Two high-voltage jacks bring 1 kV DC for a chuck into our RF matching box. Design the plate that carries them and their filter board behind the right wall; 400 a year.

Datum: the case's lower front corner on that side, y back, z up. The wall has 20.5 mm square windows at (229.5,55.5) and (229.5,30.5), which the plate must close against RF. Each jack has a 9.6 mm barrel, a 17.5 mm flange lying in the window, and M2.5 screws on a 12.7 mm square. Its tail is soldered into the board.

The board, 150 x 58 mm, needs M3 standoffs at y 105/245, z 19/67. M3 screws come through the wall at (120,28.5), (120,73.5), (229.5,76), (287.5,26) and (287.5,51).

Keep below the wall's air holes, which begin at z 90.5. The rear wall's flange occupies y 281 to 300 above z 60, in the plate's own layer.

Jacks and board are soldered together, so one plate holds both and the set can be built on the bench. I use 1.9 mm 5052-H32 aluminium, laser cut, with one bend. It stays bare, because it closes two windows and must make contact with the wall around them.

The main area runs from y 98 to 280 and z 10 to 86. That covers the whole board, stops 4.5 mm below the air holes, and clears the rear wall's flange by 1 mm. Two of the screws lie further back, so a low ear reaches to y 294. It ends at z 58.5, 1.5 mm under that flange.

The 10 mm jack holes leave 0.2 mm around the barrels. Nine holes of 4.2 mm take five clinched nuts and four standoffs, so the wall's screws can be driven from outside. A 15 mm flange along the top stiffens the long edge when plugs are pushed on.

The part in OpenSCAD (millimetres):

```openscad
// Filter plate, lying flat: x and y here are the brief's y and z, and the upper face meets the wall.

$fn = 96;

T = 1.9;  // all aluminium sheet, and its inside bend radius
FLANGE = 15;
CLEAR = 2.9;  // M2.5
CLINCH = 4.2;  // M3 self-clinching nuts: shank
HV_JACKS = [[229.5, 55.5], [229.5, 30.5]];
HV_JACK_D = 10;
HV_HOLES = 12.7;
FILTER_SCREWS = [[120, 73.5], [120, 28.5], [229.5, 76], [287.5, 51], [287.5, 26]];
FILTER_PLATE = [98, 10, 280, 86];
FILTER_EAR = [294, 58.5];
FILTER_POSTS = [for (y = [105, 245], z = [19, 67]) [y, z]];
HV_SCREWS = [for (jack = HV_JACKS, v = [-1, 1], u = [-1, 1]) jack + [u, v] * HV_HOLES / 2];

function arc(centre, r, from, to, steps = $fn / 4) =
    [for (i = [0 : steps]) let (a = from + (to - from) * i / steps) centre + r * [cos(a), sin(a)]];

module sheet(x0, y0, x1, y1) {
    translate([x0, y0]) square([x1 - x0, y1 - y0]);
}

module pierce(places, d) {
    for (p = places) translate(p) circle(d = d);
}

// A flange folded down from the sheet's edge at y, from x0 to x1.
module fold(x0, x1, y, height) {
    foot = 2 * T + 1;
    bend = [2 * T, 2 * T];
    translate([x0, y, T])
        rotate([90, 0, 90])
            rotate(180)
                linear_extrude(x1 - x0)
                    polygon(concat(
                        [[foot, 0]],
                        arc(bend, 2 * T, 270, 180),
                        [[0, height], [T, height]],
                        arc(bend, T, 180, 270),
                        [[foot, T]]
                    ));
}

y0 = FILTER_PLATE[0];
z0 = FILTER_PLATE[1];
y1 = FILTER_PLATE[2];
z1 = FILTER_PLATE[3];

union() {
    linear_extrude(T)
        difference() {
            union() {
                sheet(y0, z0, y1, z1 - 2 * T);  // up to the bend
                sheet(y0, z0, FILTER_EAR[0], FILTER_EAR[1]);
            }
            pierce(FILTER_SCREWS, CLINCH);
            pierce(FILTER_POSTS, CLINCH);
            pierce(HV_JACKS, HV_JACK_D);
            pierce(HV_SCREWS, CLEAR);
        }
    fold(y0, y1, z1, FLANGE);
}
```
